At the rear end of a motor shaft, this hub carries an encoder's glass disc and a small magnet that counts turns, at up to 5000 rpm. The datum is the shaft's end face. Ahead of it the shaft is 7.99 mm across for 6.5 mm, then 11 mm; in the face is an M3 thread, with a 0.5 mm shim on it that sets the disc's height. The disc, 40 mm across with a 16 mm bore and 1 mm thick, has its lower face 1.9 mm behind the datum, and is centred under a microscope before its glue sets. The ring magnet is 12 across, 6 in the bore and 2 thick. A light source below the disc comes within 12.5 mm of the axis, and a board lies 5.5 mm behind the datum. The encoder's fixed base has a 14 mm hole round the shaft, from 6.5 to 5 mm ahead of the datum. The yearly number is 20,000.

The disc must run true, so bore, flange and disc seat are turned from bar in one chucking. I choose aluminium because steel round the magnet would draw off its field.

The 8 mm bore has 0.01 mm of play on the shaft and covers 5.5 mm of it, stopping short of the 11 mm step. Outside, the hub is 12 mm across there, and clears the hole in the base by 1 mm all round. A web 1.4 mm thick rests on the shim, and an M3 screw through it clamps the hub. The screw's head fits inside the magnet's 6 mm bore.

A flange 22 mm across and 1.5 mm thick supports the disc on a ring 3 mm wide, and keeps 1.5 mm from the light source. The register inside the disc is 15.94 mm, which leaves 0.06 mm for shifting the disc before the glue sets. Within it, a 12.2 mm pocket takes the magnet flush with the rim. The hub ends 1.6 mm below the board.

The part in CadQuery (millimetres):

```python
"""Encoder hub.

z = 0 is its open end, 5.5 mm ahead of the shaft's end face; z points toward the board.
Sizes that end in _AT are stations along the shaft, measured from the motor's mounting face.
"""

import cadquery as cq

LEAD_IN = 0.3
CLEAR = {2: 2.4, 2.5: 2.9, 3: 3.4, 4: 4.5}  # clearance holes
STUB_D = 8
SHAFT_END_AT = 144.5
SHIM_T = 0.5
BOARD_AT = 150
CODE_T = 1
CODE_HUB_AT, CODE_HUB_D, CODE_FLANGE_D, CODE_FLANGE_T = 139, 12, 22, 1.5
COUNT_MAGNET, COUNT_POCKET_D, CODE_SEAT_D = (12, 6, 2), 12.2, 15.94  # the disc's track is centred under a microscope before its glue is cured
SENSOR, GRATING, OPTICAL_GAP = (7.6, 7.1, 1.7), (6, 5, 0.5), 0.4  # the gap is 0.28 under full thrust, and 0.51 warm
CODE_AT = BOARD_AT - SENSOR[2] - GRATING[2] - OPTICAL_GAP - CODE_T


def half_section(points):
    """Corners (radius, z), to be revolved about z."""
    return cq.Workplane("XZ").polyline(points).close()


CODE_HUB_L, CODE_SEAT, CODE_WEB = CODE_AT + COUNT_MAGNET[2] - CODE_HUB_AT, CODE_AT - CODE_HUB_AT, SHAFT_END_AT + SHIM_T - CODE_HUB_AT

bore, seat, pocket = STUB_D / 2, CODE_SEAT_D / 2, COUNT_POCKET_D / 2
hub = half_section([
    (bore + LEAD_IN, 0),
    (CODE_HUB_D / 2 - LEAD_IN, 0),
    (CODE_HUB_D / 2, LEAD_IN),
    (CODE_HUB_D / 2, CODE_SEAT - CODE_FLANGE_T),
    (CODE_FLANGE_D / 2, CODE_SEAT - CODE_FLANGE_T),
    (CODE_FLANGE_D / 2, CODE_SEAT),
    (seat, CODE_SEAT),
    (seat, CODE_HUB_L - LEAD_IN),
    (seat - LEAD_IN, CODE_HUB_L),
    (pocket, CODE_HUB_L),
    (pocket, CODE_SEAT),
    (CLEAR[3] / 2, CODE_SEAT),
    (CLEAR[3] / 2, CODE_WEB),
    (bore, CODE_WEB),
    (bore, LEAD_IN),
]).revolve(360, (0, 0, 0), (0, 1, 0))

result = hub
```
